Joining a motor's magnet ring, shaft and propeller, this part turns at up to 6,200 rpm with 3.5 N m and 118 N of upward pull. It must also draw cooling air up through the windings. Heights count down from the propeller's seat. The ring, 70 mm outside and 67 mm in bore, has its top edge at 6 mm, and its magnets begin at 9 mm. The shaft's press seat is 10.03 mm across, under a 14 mm head that rests on the propeller's seat. A spring washer, 13.4 mm across, bears upward at 7.7 mm. The fixed windings reach up to 6.9 mm between radii 20 and 29.5, and the iron inside the ring to 9.5 mm at radius 31. The propeller's two M3 screws lie 25 mm apart and reach 5.7 mm deep. Dust and spray pass through the motor. Yearly need: 6,000.

Balance rules here, so spigot, rim and bore are turned in one chucking from 7075-T6, and the openings are milled afterwards.

The disc is 6 mm thick, which leaves 0.9 mm over the windings and gives the propeller's screws their thread. Twelve cells, 4.8 mm deep, leave a 1.2 mm top skin and vanes 1.4 mm thick. As the bell turns, the vanes throw air out through twelve vents in the rim, 12 mm wide and 2.6 mm high above the ring, and fresh air follows through the windings.

A spigot 2.5 mm long centres the ring, which is bonded on, and ends 0.5 mm above the magnets. The vents interrupt it, but about 165 mm² of bond remains. Peak torque is 104 N at that radius, or 0.6 MPa. The middle runs down as a 13.4 mm nose to meet the spring washer and lengthen the shaft's seat. Four small wells between the screw holes save mass. The bell is tumbled and anodised.

The part in FreeCAD (millimetres):

```python
"""Rotor bell. The cap that joins magnet ring, shaft and propeller. It is a fan: air comes in under the ring, rises through the windings, and leaves by the vents in its rim.
Here z counts upward, and the propeller's seat is z = 44."""

import math
import FreeCAD as App
import Part
from FreeCAD import Vector

DRUM_ROOF = 13.5
BEARING_ID = 10
BEARING_W = 6
BEARING_Z = [DRUM_ROOF, 29.5]
PRELOAD_FITTED = 0.8
TOWER_TOP = BEARING_Z[1] + BEARING_W
BELL_D = 70
RING_TOP = 38
RING_BORE = 67
BELL_TOP = 44
VENTS, VENT_W, VENT_H, VANE_T = 12, 12, 2.6, 1.4
PROP_SCREW = 12.5
Z = Vector(0, 0, 1)


def turned(point, angle):
    c, s = math.cos(math.radians(angle)), math.sin(math.radians(angle))
    return (point[0] * c - point[1] * s, point[0] * s + point[1] * c)


def rods(places, z, length, d):
    """The solids of round holes."""
    return [Part.makeCylinder(d / 2, length, Vector(x, y, z)) for x, y in places]


def spun(profile):
    """A profile of (radius, z) turned about z, its seam in the middle of a vent."""
    points = [Vector(x, 0, z) for x, z in profile]
    solid = Part.Face(Part.makePolygon(points + points[:1])).revolve(Vector(), Z, 360)
    return solid.rotated(Vector(), Z, 180 / VENTS)


BELL_SKIN, BELL_BOSS_R, BELL_BOSS_Z, BELL_NOSE_R, BELL_RIM_R, BELL_WELL_D = 1.2, 15.5, 38, 6.7, 31.8, 7
BELL_NOSE_Z, BELL_SPIGOT_Z = TOWER_TOP + PRELOAD_FITTED, RING_TOP - 2.5
BELL_SPIGOT_D = RING_BORE - 0.06  # bonded
BELL_HOLE_D, BELL_HOLE_DEPTH = 3, 8.5  # threads at their major diameter
BELL_HOLES = [turned((PROP_SCREW, 0), a) for a in (0, 90, 180, 270)]
BELL_WELLS = [turned((10.6, 0), a) for a in (45, 135, 225, 315)]


def fan_cell():
    """The room between two vanes of the bell."""
    fillet = 2.2
    flank = Vector(*turned((0, 1), 180 / VENTS), 0)

    def corner(radius, side):
        """The fillet from a round wall to the flank on +y: start, middle and end."""
        reach = radius - side * fillet
        angle = 180 / VENTS - math.degrees(math.asin((VANE_T / 2 + fillet) / reach))
        out = Vector(*turned((1, 0), angle), 0)
        middle = out * side + flank
        middle.normalize()
        centre = out * reach
        return [out * radius, centre + middle * fillet, centre + flank * fillet]

    def other(p):
        return Vector(p.x, -p.y, p.z)

    inner, outer = corner(BELL_BOSS_R, -1), corner(BELL_RIM_R, 1)
    curves = [
        Part.Arc(other(outer[0]), Vector(BELL_RIM_R, 0, 0), outer[0]),
        Part.Arc(*outer),
        Part.LineSegment(outer[2], inner[2]),
        Part.Arc(inner[2], inner[1], inner[0]),
        Part.Arc(inner[0], Vector(BELL_BOSS_R, 0, 0), other(inner[0])),
        Part.Arc(other(inner[0]), other(inner[1]), other(inner[2])),
        Part.LineSegment(other(inner[2]), other(outer[2])),
        Part.Arc(other(outer[2]), other(outer[1]), other(outer[0])),
    ]
    return Part.Face(Part.Wire([c.toShape() for c in curves]))


def round_about(shape):
    return [shape.rotated(Vector(), Z, 360 / VENTS * (k + 0.5)) for k in range(VENTS)]


r, spigot, under = BEARING_ID / 2, BELL_SPIGOT_D / 2, BELL_TOP - BELL_SKIN
bell = spun([(r, BELL_NOSE_Z), (BELL_NOSE_R, BELL_NOSE_Z), (BELL_NOSE_R, BELL_BOSS_Z), (BELL_RIM_R, BELL_BOSS_Z), (BELL_RIM_R, BELL_SPIGOT_Z), (spigot, BELL_SPIGOT_Z), (spigot, RING_TOP),
             (BELL_D / 2, RING_TOP), (BELL_D / 2, BELL_TOP - 1), (BELL_D / 2 - 1, BELL_TOP), (r + 0.4, BELL_TOP), (r, BELL_TOP - 0.4)])

cell = fan_cell().extrude(Z * (under - BELL_BOSS_Z)).translated(Z * BELL_BOSS_Z)
bell = bell.cut(round_about(cell))

vent = Part.makeBox(BELL_D - (BELL_RIM_R - 3), VENT_W, RING_TOP + VENT_H - BELL_SPIGOT_Z,
                    Vector(BELL_RIM_R - 3, -VENT_W / 2, BELL_SPIGOT_Z))
bell = bell.cut(round_about(vent))

bell = bell.cut(rods(BELL_WELLS, BELL_BOSS_Z, under - BELL_BOSS_Z, BELL_WELL_D))
bell = bell.cut(rods(BELL_HOLES, BELL_BOSS_Z, BELL_HOLE_DEPTH, BELL_HOLE_D))

result = bell
Part.show(result)
```
